- Seals the joint where cooling air enters a drone's internal duct, so that rain drawn in with the air cannot reach the electronics around it.
- Lower neighbour: a plastic rim, 30 x 11.4 mm outside with 2 mm corners, 1.5 mm wide on its flat top.
- Upper neighbour: the flat floor of the duct, with a 27 x 8.4 mm opening in line with the rim's.
- The two faces stand 0.6 mm apart once the belly is closed; moulding errors change this by a tenth or two.
- The belly is a thin shell on four small screws, so the closing force should stay near 10 N.
- It must not narrow the air opening.
- Outdoor air, rain and dust; IP55.
- 20,000 a year.

A gap that varies by a tenth or two needs a soft seal with plenty of travel. I use closed-cell foam, 1 mm thick when free. At 0.6 mm it is squeezed by 40%, and it still touches both faces if the gap opens to 0.8 mm.

The outline follows the rim exactly: 30 x 11.4 mm outside and 1.5 mm wide. That leaves the 27 x 8.4 mm opening clear.

Squeezed this far, the foam pushes back with about 0.12 N per millimetre of length. The ring is about 75 mm long, so closing it takes 9 N. A solid rubber ring of the same section would need far more and could bow the shell.

Being flat, with one thickness and no fine detail, the seal is cut from sheet on a steel-rule die, which is cheap to make.

CAD program (CadQuery, mm):

```python
"""Inlet seal."""

import cadquery as cq

SEAL_T = 1
AIR_INLET = (30, 11.4, 2, 0, -20.8)
PORT_RIM = 1.5


def oblong(width, length, radius, thickness=SEAL_T):
    return (
        cq.Workplane("XY")
        .box(width, length, thickness, centered=(True, True, False))
        .edges("|Z")
        .fillet(radius)
    )


width, length, radius = AIR_INLET[:3]

outer = oblong(width, length, radius)
inner = oblong(width - 2 * PORT_RIM, length - 2 * PORT_RIM, radius - PORT_RIM)

result = outer.cut(inner)
```
